- The lower side skirt of a hospital robot ends at both ends in a flat tongue of 1.5 mm steel sheet, which carries a rubber safety edge. This part supports the tongue from behind.
- Lengths count from the vehicle's middle, heights from the ground.
- Tongue: inner face 15 from the frame's wall, height 36 to 69, from 545 to 635.
- Frame wall: flat above height 40, ends at 630. Openings in it, up to height 52, end at 472 in front and at 576 at the rear.
- Safety edge: height 38 to 66, pushed with up to 500 N.
- At two of the four ends a lead crosses from skirt to frame at 608, height 56, with a grommet flange 14 across on the frame.
- The part comes off with the skirt. Wet floors.
- 480 a year.

Without support the thin tongue would bend away under a push before the rubber is squeezed. What is missing is a spacer exactly as deep as the gap, and standard rectangular tube of 25 × 15 × 1.5 mm is that. One broad face is welded to the skirt and the other bears on the frame, so the push goes straight through.

A 135 mm length runs from 495 to 630. It runs to the wall's end and overlaps the stiffer part of the skirt by 50 mm. Over the rear opening it still bears on the wall above height 52. Centred at height 56, the tube sits on the flat part of the wall, above the bend.

A 16 mm hole through both broad faces, 45.5 from the middle, clears the lead and its 14 mm grommet. All four pieces have it, so one piece serves every corner. Sawing and one drilled hole are all the work; powder coating with the skirt protects the mild steel outside. Powder hardly reaches the inside of so narrow a tube, which would rust on wet floors, so cavity wax must be sprayed in from both open ends after baking.

CAD program (OpenSCAD, mm):

```openscad
// Skirt backing, about the tube's own middle: x runs toward the vehicle's near end, y lies along the height, and z points to the frame.

$fn = 96;

TUB_X = 630;
SKIRT_OFF = 15;
EDGE_LEAD_X = 608;
BACKING = [25, SKIRT_OFF, 1.5];  // a tube behind each of the skirt's tongues, which bears on the frame's wall
BACKING_X = [495, TUB_X];

// Holes that run reach to both sides of their places.
module holes(d, places, reach = 30) {
    for (p = places)
        translate(p)
            cylinder(d = d, h = 2 * reach, center = true);
}

module rounded_rectangle(width, height, r) {
    offset(r = r)
        square([width - 2 * r, height - 2 * r], center = true);
}

// Rectangular tube along x, about its middle.
module box_tube(width, height, wall, length) {
    rotate([90, 0, 90])
        linear_extrude(height = length, center = true)
            difference() {
                rounded_rectangle(width, height, 1.5 * wall);
                rounded_rectangle(width - 2 * wall, height - 2 * wall, 0.5 * wall);
            }
}

difference() {
    box_tube(BACKING[0], BACKING[1], BACKING[2], BACKING_X[1] - BACKING_X[0]);
    holes(16, [[EDGE_LEAD_X - (BACKING_X[0] + BACKING_X[1]) / 2, 0, 0]]);  // round the safety edge's lead and its grommet
}
```
